At the end of a robot arm, between the last drive and the tool flange, a housing is needed for three M8 × 1 panel connectors (bodies 13 mm long, 11 mm hexagons) and, roughly opposite, an M16 × 1 push button with an 18 mm head. The drive's output face is the datum: its 71 mm disc has eight radial M3 threads 4.5 mm behind that face, from 22.5°, and a 3 mm radial pin at 0°, and a fixed link begins 9.5 mm behind it; the flange sits 30.5 mm in front, with a 58 mm spigot 5.5 mm long, four M6 screws on a 70 mm circle from 67.5° that reach 10.5 mm in, and a 4 mm pin on that circle at 22.5°. The skin is 80 mm round, a rubber band on a 77 mm seat hides the M3 screws, torque peaks at 70 N m, splashing water is usual, and 300 are made a year.

Drive and flange need a common axis, so the body is turned from 6061-T6 and then drilled and milled.

A 9 mm skirt fits over the drive's disc and leaves a 0.5 mm seam. Its 3 mm wall takes the countersunk M3 screws, and an open slot takes the pin. At 70 N m each screw carries 70 N m / 35.5 mm / 8 = 250 N.

In front of the disc the bore narrows to 58 mm. The 11 mm wall holds the flange's M6 threads, 12 mm deep, and the connector threads.

The connectors stand 22.5° apart, or 15.6 mm between centres, so their hexagons clear each other by about 3 mm. Seals need flat seats on the round skin: 13 mm spot faces 0.6 mm deep for the connectors, and a 19 mm one 1.5 mm deep for the button, both just deeper than the curve.

The model, in OpenSCAD:

```openscad
// Tool head. The drive's output face is at z = 60.5, and the flange lies towards +Z.

$fn = 96;

PLAY = 0.04;
LEAD = 0.5;  // lead-in chamfer
EASE = 0.3;  // edge break
SEAM = 0.5;  // between links that turn on each other
BAND = 1.5;
SUNK = 0.15;  // countersunk heads lie this far under the surface
POINT = 140;
PITCH = 1;  // M6
CLEARANCE = 3.4;  // M3

OUTER = 71;  // diameter of housing and output disc
SKIRT = 9;  // how far the next link reaches over the disc
RADIAL_M = 3;
RADIAL_COUNT = 8;
RADIAL_START = 22.5;
PIN_D = 3;  // clocks that link

WRIST_D = 80;
WRIST_MOUTH = 51;
HEAD_END = 91;
HEAD_BORE = 58;
PORT_Z = 71.5;
PORT_ANGLES = [90, 112.5, 135];
PORT_D = 8;
BUTTON_ANGLE = 292.5;
BUTTON_D = 16;
BUTTON_SEAT = [19, 1.5];  // diameter, depth
PORT_SEAT = [13, 0.6];  // spot face for each connector's seal
FLANGE_CIRCLE = 70;
FLANGE_M = 6;
FLANGE_COUNT = 4;
FLANGE_START = 67.5;
FLANGE_DEPTH = 12;
DOWEL_D = 4;
DOWEL_LENGTH = 10;
DOWEL_ANGLE = 22.5;

HEAD_START = WRIST_MOUTH + SEAM;
face = HEAD_START + SKIRT;
recess = WRIST_D - 2 * BAND;
wall = (WRIST_D - HEAD_BORE) / 2 + 1.5;
eps = 0.5;


// Each hole has its +Z out of the face.

module blind_hole(d, depth, drill, drilled) {
    point = drill / 2 / tan(POINT / 2);
    rotate_extrude()
        polygon([
            [0, eps], [d / 2, eps], [d / 2, -depth],
            [drill / 2, -depth], [drill / 2, -drilled], [0, -drilled - point]
        ]);
}

module tapped(m, depth, pitch) {
    blind_hole(m, depth, m - pitch, depth + 2.5 * pitch);
}

module reamed(d, depth) {
    blind_hole(d, depth, d - 0.2, depth + 0.8);
}

module countersunk(m, depth) {
    countersink = 2.24 * m + 2 * SUNK;
    rotate_extrude()
        polygon([
            [0, eps], [countersink / 2 + eps, eps],
            [CLEARANCE / 2, (CLEARANCE - countersink) / 2],
            [CLEARANCE / 2, -depth], [0, -depth]
        ]);
}

module counterbored(d, depth, seat) {
    translate([0, 0, -depth])
        cylinder(d = d, h = depth + 1);
    translate([0, 0, -seat[1]])
        cylinder(d = seat[0], h = seat[1] + 2);
}

// Faces outward from the diameter d.
module outward(d, angle, z) {
    rotate([0, 0, angle])
        translate([d / 2, 0, z])
            rotate([0, 90, 0])
                children();
}

module tool_head_section() {
    polygon([
        [OUTER / 2, HEAD_START + LEAD], [OUTER / 2 + LEAD, HEAD_START],
        [recess / 2 - EASE, HEAD_START], [recess / 2, HEAD_START + EASE],
        [recess / 2, face],
        [WRIST_D / 2 - EASE, face], [WRIST_D / 2, face + EASE],
        [WRIST_D / 2, HEAD_END - EASE], [WRIST_D / 2 - EASE, HEAD_END],
        [HEAD_BORE / 2 + LEAD, HEAD_END], [HEAD_BORE / 2, HEAD_END - LEAD],
        [HEAD_BORE / 2, face + EASE], [HEAD_BORE / 2 + EASE, face],
        [OUTER / 2, face]
    ]);
}

// An open slot for the clocking pin, midway between two radial screws.
module pin_slot() {
    depth = (SKIRT + PIN_D) / 2 + 0.5;
    width = PIN_D + PLAY;
    rotate([0, 0, RADIAL_START - 180 / RADIAL_COUNT])
        translate([OUTER / 2 - 1, -width / 2, HEAD_START - 1])
            cube([(recess - OUTER) / 2 + 2, width, depth + 1]);
}

module tool_head_holes() {
    for (k = [0 : RADIAL_COUNT - 1])
        outward(recess, RADIAL_START + 360 * k / RADIAL_COUNT, HEAD_START + SKIRT / 2)
            countersunk(RADIAL_M, (recess - OUTER) / 2 + 1);

    for (k = [0 : FLANGE_COUNT - 1])
        rotate([0, 0, FLANGE_START + 360 * k / FLANGE_COUNT])
            translate([FLANGE_CIRCLE / 2, 0, HEAD_END])
                tapped(FLANGE_M, FLANGE_DEPTH, PITCH);

    rotate([0, 0, DOWEL_ANGLE])
        translate([FLANGE_CIRCLE / 2, 0, HEAD_END])
            reamed(DOWEL_D, DOWEL_LENGTH / 2);

    for (angle = PORT_ANGLES)
        outward(WRIST_D, angle, PORT_Z)
            counterbored(PORT_D, wall, PORT_SEAT);

    outward(WRIST_D, BUTTON_ANGLE, PORT_Z)
        counterbored(BUTTON_D, wall, BUTTON_SEAT);
}

difference() {
    rotate_extrude($fn = 288)
        tool_head_section();
    pin_slot();
    tool_head_holes();
}
```
